A wearable vest frame closes at the front, where two flat bars meet end to end. This part stays on the right bar and lines up the left one as the frame shuts.

Measured from the joint and the bars' midline:
- Both bars are 50 mm high and 2 mm thick, with their faces flush when shut.
- The right bar has two 3.2 mm rivet holes for this part, 5.5 mm from the joint and 12 mm above and below the midline.
- The left bar comes in on an arc, at just under 32° at most to its closed line as seen from above. The hinge leans by 13°, so the bar's end also shifts in height.
- When shut, it must be held up and down as well as fore and aft. A latch takes the pull along the bars.
- The latch's wire loop crosses in front of the joint, within 21 mm above and below the midline.
- Behind the bars is the wearer; padding there is 6 mm thick and starts 10.5 mm from the joint on each side.

Make 20 a year.

A channel with lips holds the bar in both directions, and its mouth has to flare two ways. That shape is awkward to machine and easy to print, so it is PETG, printed solid. It stands on its end in the printer, so that the lips do not overhang.

It reaches 10 mm over the right bar, where two 3 mm rivets hold it, and 7 mm past the joint. The back is 4 mm thick and stays below the 6 mm padding. The groove is 2.3 mm deep and 50.6 mm high, which leaves 0.3 mm of play behind the lips and at each edge.

The mouth opens at 32° to the front, just more than the steepest approach, that of the bar's top edge, and at 13° up and down to follow the leaning hinge. The lips stand 44.6 mm apart. They hold 2.7 mm of each bar edge and leave the latch's loop, 42 mm high at most, free to pass between them.

The model, in OpenSCAD:

```openscad
// Bar guide. A channel, riveted on the end of the right bar. The left bar enters its flared mouth; the lips hold it fore and aft as well as up and down.

$fn = 96;
eps = 0.01;

RIVET_3 = 3.2;
STRIP_W = 50;
STRIP_T = 2;
LEAN = 13;
GUIDE_SPAN = [-10, 7];
GUIDE_T = 4;
GUIDE_LIP = 3;
GUIDE_PLAY = 0.3;
GUIDE_HOLES = [[-5.5, -12], [-5.5, 12]];
GUIDE_FLARE = 32;  // the left bar swings in at just under 32 degrees at most

x0 = GUIDE_SPAN[0];
x1 = GUIDE_SPAN[1];
half = STRIP_W / 2 + GUIDE_PLAY;
front = GUIDE_T + STRIP_T + GUIDE_PLAY;

module room() {
    back = x0 - eps;
    mouth = x1 + eps;
    intersection() {
        translate([0, 0, GUIDE_T])
            linear_extrude(front + GUIDE_LIP)
                polygon([
                    [back, -half], [0, -half], [mouth, -half - mouth * tan(LEAN)],
                    [mouth, half + mouth * tan(LEAN)], [0, half], [back, half]
                ]);
        rotate([90, 0, 0])
            linear_extrude(2 * STRIP_W, center = true)
                polygon([
                    [back, 0], [mouth, 0], [mouth, front + mouth * tan(GUIDE_FLARE)],
                    [0, front], [back, front]
                ]);
    }
}

module guide() {
    difference() {
        translate([x0, 0, 0])
            rotate([90, 0, 90])
                linear_extrude(x1 - x0)
                    offset(r = 1) offset(delta = -1)
                        translate([-half - GUIDE_LIP, 0])
                            square([2 * (half + GUIDE_LIP), front + GUIDE_LIP]);
        room();
        translate([-STRIP_W / 2, -(half - GUIDE_LIP), GUIDE_T])
            cube([STRIP_W, 2 * (half - GUIDE_LIP), STRIP_W]);
        for (p = GUIDE_HOLES)
            translate([p[0], p[1], -eps])
                cylinder(r = RIVET_3 / 2 + 0.1, h = front + GUIDE_LIP + 2 * eps);
    }
}

guide();
```
